One arm of a coil turnstile is slim enough for coils of 203 bore. Its two walls need a floor that joins them and takes the compression of bending. Heights are above the deck, radii from the slewing axis.

- Walls: 32 thick, 100 apart inside, from 50 to 167 high, with bevelled outer top edges. Their tips are at radius 2,075. From radius 1,990 their lower edges rise at 45°.
- The inner end meets a hub web at radius 310. A packer supports the part at height 20, out to radius 690.
- Load: 26.7 kN at radius 1,555. The arm is free from radius 705 outward.
- Coils are threaded with the bore's centre at height 104 and need 10 clear of this part. At rest the centre is at 89.
- A hook leg 85 wide and 80 deep enters the channel under the bore's crown.
- An M20 bolt with a 37 washer, at radius 411 on the centreline, is worked from above.
- Yearly need: 10.

The 203 bore limits the arm's depth, so strength has to come from a heavy floor. At radius 705 the moment is 26.7 kN × 0.85 m = 22.7 kN m. The walls alone would see about 215 N/mm² at their top edges. With a floor of 100 × 60 they see 114.

The keel is S355 flat bar, sawn to 1,695 and welded between the walls. Its top at height 80 leaves the hook 101 of depth.

Square lower corners would pass a threaded bore with only 4 mm to spare. Bevels of 15 × 15 make that 10 mm. They start at radius 730, just outside the foot, and the underside there carries about 77 N/mm².

The last 90 mm of the underside rises by 45 and meets the walls' own slope at radius 2,005, so a bore finds no step. A 42 mm well lets the ring bolt and its washer through. It is drilled after welding, in line with the packer's.

The part in FreeCAD (millimetres):

```python
"""Keel. The origin is on the centreline of the underside, at the inner end: radius 310, height 20. x runs outward, z up."""

import FreeCAD as App
import Part
from FreeCAD import Vector

HUB_R = 310
FLOOR_NOSE_H = 15
LIGHT_CHANNEL = 100
KEEL_T, KEEL_BEVEL, KEEL_BEVEL_R, KEEL_UNDERCUT = 60, 15, 730, 90  # the light arm's floor is its compression flange
KEEL_TIP = 2005
INNER_PCD = 822
WELL_D = 42
BOLT_WELL = Vector(INNER_PCD / 2 - HUB_R, 0, 0)


def channel_floor(length, width, thickness, undercut):
    """Welded between an arm's walls and proud of their lower edges; its nose is undercut like theirs."""
    points = [(0, 0), (length - undercut, 0), (length, thickness - FLOOR_NOSE_H), (length, thickness), (0, thickness), (0, 0)]
    profile = Part.makePolygon([Vector(x, -width / 2, z) for x, z in points])
    return Part.Face(profile).extrude(Vector(0, width, 0))


length, half = KEEL_TIP - HUB_R, LIGHT_CHANNEL / 2
keel = channel_floor(length, LIGHT_CHANNEL, KEEL_T, KEEL_UNDERCUT)

points = [(half - KEEL_BEVEL, 0), (half, 0), (half, KEEL_BEVEL), (half - KEEL_BEVEL, 0)]
profile = Part.makePolygon([Vector(KEEL_BEVEL_R - HUB_R, y, z) for y, z in points])
bevel = Part.Face(profile).extrude(Vector(length, 0, 0))
keel = keel.cut(bevel)
keel = keel.cut(bevel.mirror(Vector(0, 0, 0), Vector(0, 1, 0)))

keel = keel.cut(Part.makeCylinder(WELL_D / 2, KEEL_T, BOLT_WELL))

result = keel
Part.show(result)
```
